Design the wheel that runs against a hardened, polished worm in a 24 V gear motor. The worm turns at 12,000 rpm both ways, has a single right-hand start, module 0.4, a 6.4 mm pitch diameter and 20 degree flanks, and its thread is already cut thin for backlash. The reduction is 26:1 and the axes cross at right angles, 8.45 mm apart. Taking the worm's axis as height zero, the wheel is pressed onto a ground 4.52 mm steel spigot and stops against a shoulder at +2 mm; a fixed post ends at -2.7 mm. It passes 0.05 N m at rated load and 0.18 N m at worst, in grease, and is lowered into mesh along its own axis. Annual quantity: 50,000.

Fast sliding against hard steel calls for phosphor bronze, which wears in without seizing. One start and 26:1 give 26 teeth, 10.4 mm at the pitch circle. At worst they carry 0.18/0.0052 = 35 N.

The blank is turned and reamed, then hobbed at the worm's lead angle, atan(0.4/6.4) = 3.6 degrees, right-hand. The teeth run straight through without a throat, so the wheel can be turned down past the worm at assembly. The price is a narrow contact at first; the worm has to bed its own throat into the bronze.

The wheel is 4 mm wide, centred on the worm's axis, and clears the post by 0.7 mm. Its 4.5 mm bore gives 0.02 mm of interference on the spigot, with a 0.3 mm lead-in at both mouths. The worm's thin thread provides the backlash, so these teeth keep their full thickness.

CAD program (CadQuery, mm):

```python
"""Worm wheel. Right-hand helical teeth at the worm's lead angle, about the middle plane z = 0. They are hobbed straight through; the hard worm beds its own throat into the bronze."""

from math import acos, atan, cos, degrees, hypot, pi, radians, sin, tan
import cadquery as cq

LEAD_IN = 0.3
PRESSURE_ANGLE = 20
TOOTH_FILLET = 0.38  # the radius at each tooth's root, in modules (ISO 53)
WORM_MODULE, WORM_PITCH_D, WHEEL_TEETH = 0.4, 6.4, 26
LEAD_ANGLE = degrees(atan(WORM_MODULE / WORM_PITCH_D))  # 3.6 degrees: it locks down to a friction of 0.06
WHEEL_W = 4
WHEEL_BORE = 4.5


def slope(angle):
    return tan(radians(angle))


def turned(*corners):
    """A solid revolved about Z, from the (diameter, z) corners of its half section."""
    return cq.Workplane("XZ").polyline([(d / 2, z) for d, z in corners]).close().revolve(360, (0, 0), (0, 1))


def gear_outline(module, teeth, shift=0.0, backlash=0.0):
    """Involute teeth with round roots; one tooth points along +X."""
    alpha = radians(PRESSURE_ANGLE)
    pitch = module * teeth / 2
    base, tip, root = pitch * cos(alpha), pitch + module * (1 + shift), pitch - module * (1.25 - shift)

    def flank(r, side, centre):
        roll = acos(min(base / r, 1))
        half = (pi / 2 + 2 * shift * tan(alpha) - backlash / module) / teeth + tan(alpha) - alpha - tan(roll) + roll
        return (r * cos(centre + side * half), r * sin(centre + side * half))

    radii = [base + (tip - base) * k / 6 for k in range(7)]
    outline = cq.Workplane("XY").moveTo(*flank(root, -1, 0))
    for k in range(teeth):
        here, gap, ahead = (2 * pi * (k + part) / teeth for part in (0, 0.5, 1))
        outline = (
            outline.lineTo(*flank(base, -1, here))
            .spline([flank(r, -1, here) for r in radii[1:]], includeCurrent=True)
            .threePointArc((tip * cos(here), tip * sin(here)), flank(tip, 1, here))
            .spline([flank(r, 1, here) for r in reversed(radii[:-1])], includeCurrent=True)
            .lineTo(*flank(root, 1, here))
            .threePointArc((root * cos(gap), root * sin(gap)), flank(root, -1, ahead))
        )
    face = cq.Face.makeFromWires(outline.close().val())
    roots = [v for v in face.Vertices() if hypot(v.X, v.Y) < root + 1e-3]
    return face.fillet2D(TOOTH_FILLET * module, roots)


def bore(d, bottom, top, lead_in=LEAD_IN):
    """A through bore with a lead-in at each mouth."""
    mouth = d + 2 * lead_in
    return turned((0, bottom), (mouth, bottom), (d, bottom + lead_in), (d, top - lead_in), (mouth, top), (0, top))


twist = degrees(WHEEL_W * slope(LEAD_ANGLE) / (WORM_MODULE * WHEEL_TEETH / 2))
start = gear_outline(WORM_MODULE, WHEEL_TEETH).moved(cq.Location((0, 0, -WHEEL_W / 2), (0, 0, 1), -twist / 2))
wheel = (
    cq.Workplane("XY", origin=(0, 0, -WHEEL_W / 2))
    .add(start)
    .twistExtrude(WHEEL_W, twist)
    .cut(bore(WHEEL_BORE, -WHEEL_W / 2, WHEEL_W / 2))
)

result = wheel
```
